Inside a robot's elbow a 200 W servo drives the forearm's roll by a toothed belt. Design its mount, which must also tension the belt.

Origin: the roll axis, seen along it; u sideways, v up.
- Motor axis at (52.4, 10). Flange 60 mm square, 50 mm pilot, four holes for M4 on a 70 mm circle at 45°. Weight 1.2 kg.
- The housing offers three M5 threads in one plane, at (-42, -12), (-40, 28) and (8, 47).
- A wire bundle up to 17 mm thick runs along the roll axis. The mount has to come out without unplugging it.
- A post with an M4 stud, which ties the bundle, stands at (-20, 0).
- Free room: u from -52 to 85, v from -40 to 60, with rounded corners.

Torque adds up to 134 N to the belt's tension. Adjustment: ±1 mm along the line between the two axes. We need 300 a year.

The bundle decides the outline. A notch 26 mm wide, open at the bottom, runs up past the roll axis to v = 14, so the plate lifts off over the wires. The metal above the notch joins the motor's side to the screws' side.

It is S235, 5 mm thick, laser-cut; an odd outline costs no more than a square one. Three slots, 5.5 mm wide with centres 2 mm apart, are turned by 10.8°, the slope from the roll axis to the motor's. The motor therefore slides straight along the belt.

The pilot hole is cut at 49 mm and bored to 50, to place the shaft truly. The four M4 motor threads and the post's M4 are tapped through the plate. All three fixing screws lie clear of the motor's square, so the belt can be set with the motor mounted.

The part in CadQuery (millimetres):

```python
"""Roll motor plate."""

import math
import cadquery as cq

LEAD_IN = 0.5
CLEAR = {3: 3.4, 4: 4.5, 5: 5.5, 6: 6.6, 8: 9, 10: 11, 12: 13.5, 16: 18}

# 200 V AC servo with a 24 V spring brake and a 17-bit absolute encoder
SERVO_PILOT = 50
SERVO_SCREWS_PCD = 70
SERVO_SCREW = 4

BELT_PITCH = 3
J4_PULLEYS = (48, 30)
J4_BELT_TEETH = 75
J4_MOTOR_RISE = 10
MOTOR_PLATE_T = 5
PLATE_SLOT = 3
J4_PLATE = [(-50, -20), (-50, 36), (-20, 40), (-2, 55), (20, 55), (30, 41), (82, 41), (82, -21), (13, -21), (13, 14), (-13, 14), (-13, -20)]  # notched, to come off the harness
J4_PLATE_SCREWS = [(-42, -12), (-40, 28), (8, 47)]
TIE_POST = (-20, 0)


def polar(radius, angle, u=0, v=0):
    return u + radius * math.cos(math.radians(angle)), v + radius * math.sin(math.radians(angle))


def pitch_radius(teeth):
    return teeth * BELT_PITCH / (2 * math.pi)


def belt_centres(pulleys, belt_teeth):
    large, small = map(pitch_radius, pulleys)
    straight = (belt_teeth * BELT_PITCH - math.pi * (large + small)) / 4
    return straight + math.sqrt(straight ** 2 - (large - small) ** 2 / 2)


J4_CENTRES = belt_centres(J4_PULLEYS, J4_BELT_TEETH)
J4_BELT_ANGLE = math.degrees(math.asin(J4_MOTOR_RISE / J4_CENTRES))
J4_MOTOR_AT = polar(J4_CENTRES, J4_BELT_ANGLE)

plate = cq.Workplane("XY").polyline(J4_PLATE).close().extrude(MOTOR_PLATE_T).edges("|Z").fillet(6)

# The slots let the plate slide to tension the belt.
plate = (
    plate.pushPoints(J4_PLATE_SCREWS)
    .slot2D(PLATE_SLOT - 1 + CLEAR[5], CLEAR[5], J4_BELT_ANGLE)
    .cutThruAll()
)

# tie post
plate = plate.pushPoints([TIE_POST]).circle(4 / 2).cutThruAll()

# motor pilot, with a lead-in from below
plate = plate.pushPoints([J4_MOTOR_AT]).circle(SERVO_PILOT / 2).cutThruAll()
plate = plate.faces("<Z").edges(cq.selectors.RadiusNthSelector(-1)).chamfer(LEAD_IN)

# motor screws
motor_screws = [polar(SERVO_SCREWS_PCD / 2, 45 + k * 90, *J4_MOTOR_AT) for k in range(4)]
screw_holes = cq.Workplane("XY").pushPoints(motor_screws).circle(SERVO_SCREW / 2).extrude(MOTOR_PLATE_T)

result = plate.cut(screw_holes)
```
